Design the driven wheel of a hoist trolley that runs on the lower flange of an I-beam. Distances are from the wheel's inner face, along its axis.
- The flange's running face is 32 mm below the axis and reaches from 0 to 25 mm. The wheel must also guide the trolley along the flange's edge.
- It turns on one 6203 bearing (17 x 40 x 12), which sits from 7 to 19 mm and must not wander.
- A pinion of 18 teeth, module 2, 20°, drives it at 60 mm between centres. The pinion's teeth lie from 27 to 39 mm.
- The trolley's side plate begins at 43 mm.
- Load: 900 N on the tread, and up to 300 N of drive at the tread. About 100 rpm, in a dry spot under the roof.
- Quantity: 30 a year.

Centres of 60 mm with module 2 and 18 pinion teeth leave 42 teeth for the wheel. They are cut straight into the rim, from 26 to 38 mm, and mesh over 11 mm. Their root diameter is 79 mm against a tread of 64, so even between teeth the rim stands 7.5 mm above the tread. It therefore doubles as the guiding flange, 1 mm off the beam's edge.

The tooth force is 300 x 32 / 42 = 229 N, about 27 MPa at the root. Line contact under 900 N gives roughly 200 MPa on the tread. C45 takes both without hardening.

The wheel is turned, hobbed and blackened. The tread is 26 mm wide, so the bearing sits under its middle and isn't tilted by the load. A 34 mm shoulder stops the bearing on one side, and a groove of 42.5 x 1.85 mm takes a circlip on the other. These hold it lengthwise only. The outer ring turns with the wheel under a load that stands still, so it would creep round in a loose bore. The seat is drawn at 40 mm but bored to M7 (39.975 to 40.000 mm), and the bearing is pressed in.

CAD program (FreeCAD, mm):

```python
"""Geared wheel."""

import math
import FreeCAD as App
import Part
from FreeCAD import Vector

LEAD_IN = 0.5
TREAD_D = 64
TREAD_W = 26
WHEEL_W = 38
BEARING_D = 40
BEARING_W = 12
BEARING_AT = 7
WHEEL_SHOULDER_D = 34
BORE_CLIP_D = 42.5
BORE_CLIP_W = 1.85
MODULE = 2
WHEEL_TEETH = 42
BACKLASH = 0.2


def spur(module, teeth, z, width, turn=0):
    """A 20 degree involute gear with a tooth at that angle."""
    pitch, pressure = module * teeth / 2, math.radians(20)
    base, root, tip = pitch * math.cos(pressure), pitch - 1.25 * module, pitch + module
    foot = max(base, root)

    def flank(radius, k, side):
        roll = math.acos(min(1, base / radius))
        half = (math.pi * module / 2 - BACKLASH) / (2 * pitch) + math.tan(pressure) - pressure - math.tan(roll) + roll
        angle = math.radians(turn) + 2 * math.pi * k / teeth + side * half
        return Vector(radius * math.cos(angle), radius * math.sin(angle), z)

    edges = []
    for k in range(teeth):
        if foot > root:
            edges.append(Part.LineSegment(flank(root, k, -1), flank(foot, k, -1)).toShape())
        edges.append(Part.Arc(*[flank(r, k, -1) for r in (foot, (foot + tip) / 2, tip)]).toShape())
        edges.append(Part.LineSegment(flank(tip, k, -1), flank(tip, k, 1)).toShape())
        edges.append(Part.Arc(*[flank(r, k, 1) for r in (tip, (foot + tip) / 2, foot)]).toShape())
        if foot > root:
            edges.append(Part.LineSegment(flank(foot, k, 1), flank(root, k, 1)).toShape())
        edges.append(Part.LineSegment(flank(root, k, 1), flank(root, k + 1, -1)).toShape())
    return Part.Face(Part.Wire(edges)).extrude(Vector(0, 0, width))


def tread_and_bore(wheel):
    tread = [
        Part.makeCone(TREAD_D / 2 - 1, TREAD_D / 2, 1),
        Part.makeCylinder(TREAD_D / 2, TREAD_W - 1, Vector(0, 0, 1)),
    ]
    bore = [
        Part.makeCone(BEARING_D / 2 + LEAD_IN, BEARING_D / 2, LEAD_IN),
        Part.makeCylinder(BEARING_D / 2, BEARING_AT + BEARING_W),
        Part.makeCylinder(WHEEL_SHOULDER_D / 2, WHEEL_W),
        Part.makeCylinder(BORE_CLIP_D / 2, BORE_CLIP_W, Vector(0, 0, BEARING_AT - BORE_CLIP_W)),
    ]
    for solid in tread:
        wheel = wheel.fuse(solid)
    wheel = wheel.removeSplitter()
    for tool in bore:
        wheel = wheel.cut(tool)
    return wheel.removeSplitter()


def make_geared_wheel():
    wheel = spur(MODULE, WHEEL_TEETH, TREAD_W, WHEEL_W - TREAD_W)
    return tread_and_bore(wheel)


result = make_geared_wheel()
Part.show(result)
```
